A ring that closes a bearing housing from below and keeps the bearing's outer ring from creeping.

- Datum: the housing's lower face, heights counted upward into it.
- Housing: M50 × 1 thread over the first 5 mm, its 49 mm run-out up to 7 mm, then a 47 mm bore.
- Bearing: 47 mm outside, lower face at 8 mm. Only its outer ring may be touched.
- Turning inside: a retaining clip, 36 mm across, just under the bearing, and a 30 mm spindle that ends at 3.5 mm.
- Turning below the spindle: a 22 mm nut, from 3.5 down to 1 mm, round an electrical socket. A plug is pushed in there by hand from below.
- Nothing may stand out below the datum.
- Load: clamping only.
- It must come off for bearing service. Two are needed a year, for dusty outdoor use.

Everything here is round and concentric, so the ring is turned and threaded from 6061 bar.

The M50 × 1 thread is 4.5 mm long. Above it a nose of 46.5 mm outside and 42 mm inside reaches 8 mm up and meets only the outer ring. The same 42 mm recess gives the 36 mm clip 3 mm of air all round.

The floor is 3 mm thick, which leaves 0.5 mm below the spindle's end. Its 24 mm hole clears the turning nut by 1 mm a side and lets the plug in. The cap lies flush with the housing.

There is no room for a hexagon, so two 4 mm holes on a 35 mm circle take a pin spanner. They fit between the central hole and the nose.

The part in CadQuery (millimetres):

```python
"""Socket cap. It screws into the housing until its nose clamps the bearing's outer ring."""

import cadquery as cq

LEAD = 0.5  # lead-in of bores and shafts
LOWER_BEARING_Z, CAP_T, CAP_HOLE_D, CAP_THREAD, CAP_NOSE, CAP_SPANNER = 8, 3, 24, (50, 1, 5), (46.5, 42), (4, 35)  # M50 x 1

(d, _, length), (nose_d, inside), (pin_d, pcd) = CAP_THREAD, CAP_NOSE, CAP_SPANNER

thread = cq.Workplane("XY").circle(d / 2).extrude(length - LEAD).faces(">Z").edges().chamfer(LEAD)
nose = cq.Workplane("XY").circle(nose_d / 2).extrude(LOWER_BEARING_Z).faces(">Z").edges().chamfer(LEAD)

part = (
    thread.union(nose)
    .faces(">Z").workplane(origin=(0, 0, 0)).hole(inside, LOWER_BEARING_Z - CAP_T)
    .faces(">Z").workplane(origin=(0, 0, 0)).hole(CAP_HOLE_D)  # the spindle's socket turns in it
    .faces(">Z").workplane(origin=(0, 0, 0)).polarArray(pcd / 2, 0, 360, 2).hole(pin_d)  # for a pin spanner
)

result = part
```
